The landing deck of a drone dock is a 3 mm aluminium sheet, 642 mm square and painted. It is carried only along its left and right edges, where the supports leave 566 mm free between them. We need two stiffeners under it, 110 mm in front of and behind the centre line, running from left to right.

The worst case is a hard landing: 200 N in the middle of the deck, shared by the two. The deck's top must stay flat, because the drone's feet slide over it.

When the deck is lowered, other equipment stands about 50 mm under it at these places. One stiffener also takes the deck's earth wire, on an M4 cable lug 120 mm left of centre, pointing down. Rain gets there. 200 pieces a year.

On its own the sheet would sag about 7 mm under 200 N across the 566 mm span. A plain flat bar cures that: 6061-T6, 10 mm wide and 20 mm deep, sawn to 540 mm so that it ends 13 mm short of each support.

With 100 N on each bar the moment in the middle is 100 × 566 / 4 = 14 N m. The bar bends by about 0.8 mm, and the stress at the middle screw hole is some 31 MPa, far below yield.

Three M4 threads in the top edge, at the middle and 240 mm to each side, take countersunk screws through the deck, so nothing stands above it. They are 11 mm deep. A fourth thread from below takes the earth lug. Both bars get it, so there is only one part to stock. Paint between the sheet and the bar that carries the lug can leave the deck without its earth. The deck's designer is therefore asked to have the underside masked before painting, in a strip 20 mm wide and 550 mm long, centred 110 mm behind the centre line. The lug's bar goes there, so that its whole length rests on bare metal, with a smear of contact grease to keep the rain out of the joint. The bars are left bare too, as anodising would also insulate. Sawing, drilling and tapping in a jig is all the work.

The part in FreeCAD (millimetres):

```python
"""Deck rib, left bare because the deck is earthed through it."""

import FreeCAD as App
import Part
from FreeCAD import Vector

PITCH = {3: 0.5, 4: 0.7, 5: 0.8, 6: 1, 8: 1.25, 10: 1.5}
DECK_RIB = (540, 10, 20)
DECK_RIB_SCREWS = (-240, 0, 240)
DECK_RIB_TAP = 11
DECK_EARTH_X = -120
Z = Vector(0, 0, 1)


def core_d(size):
    return round(size - PITCH[size], 1)


def tapped(shape, size, starts, way, depth):
    """Blind threads; the core hole runs three pitches deeper."""
    for at in starts:
        shape = shape.cut(Part.makeCylinder(size / 2, depth, at, way))
        shape = shape.cut(Part.makeCylinder(core_d(size) / 2, depth + 3 * PITCH[size], at, way))
    return shape


length, width, height = DECK_RIB
rib = Part.makeBox(length, width, height, Vector(-length / 2, -width / 2, -height))
rib = tapped(rib, 4, [Vector(x, 0, 0) for x in DECK_RIB_SCREWS], Vector(0, 0, -1), DECK_RIB_TAP)
rib = tapped(rib, 4, [Vector(DECK_EARTH_X, 0, -height)], Z, DECK_RIB_TAP)

result = rib
Part.show(result)
```
